A long sheet-steel tray hangs under an aluminium bar, and something has to keep the two apart at each screw.

- The bar's underside and the tray's floor are parallel, with 25.96 mm between them.
- An M6 screw comes up through the tray and threads into the bar. Tightened, it pulls with about 9 kN.
- The tray reaches far out to one side and shakes as the machine moves. The joint must stay tight.
- The screws stand 90 mm apart, and nothing else is near them.

Fitting is overhead, so the piece must be quick to place. Two per machine, 600 a year.

The piece only has to pass the screw's clamping force from tray to bar, so a plain tube over the screw does it. Its length is the gap, 25.96 mm.

A 14 mm outside and a 7 mm bore give π/4 x (14² - 7²) = 115 mm² of steel. At 9 kN that is 78 MPa, well below the yield of mild steel, so the tube does not settle and the screw stays tight. The bore leaves 0.5 mm all round the M6 screw. The tube slips on easily overhead and still sits nearly central.

It is sawn from stock tube, with no turning. Tumbling clears the burrs, which would otherwise crush and loosen the joint, and zinc plating protects it. Both ends are alike.

CAD program (FreeCAD, mm):

```python
"""Short guard post."""

import FreeCAD as App
import Part
from FreeCAD import Vector

UP = Vector(0, 0, 1)
STRAP = 3.04
BEAM_H = 150
BEAM_Z = 368
BEAM_TOP = BEAM_Z + BEAM_H
PAD_T = 8

# Catalogue heights of a profile rail and its block
GUIDES = {30: 42, 25: 36, 20: 30, 15: 28}
DECK_T = 25
DECK_Z = BEAM_TOP + PAD_T + GUIDES[30]
DECK_TOP = DECK_Z + DECK_T
BEARER_H = 35
GUARD_Z = 529


def disc(d, start, end):
    return Part.makeCylinder(d / 2, end - start, UP * start, UP)


length = DECK_TOP - BEARER_H - GUARD_Z - STRAP
outside = 14
bore = 7

piece = disc(outside, 0, length).cut(disc(bore, 0, length))

result = piece
Part.show(result)
```
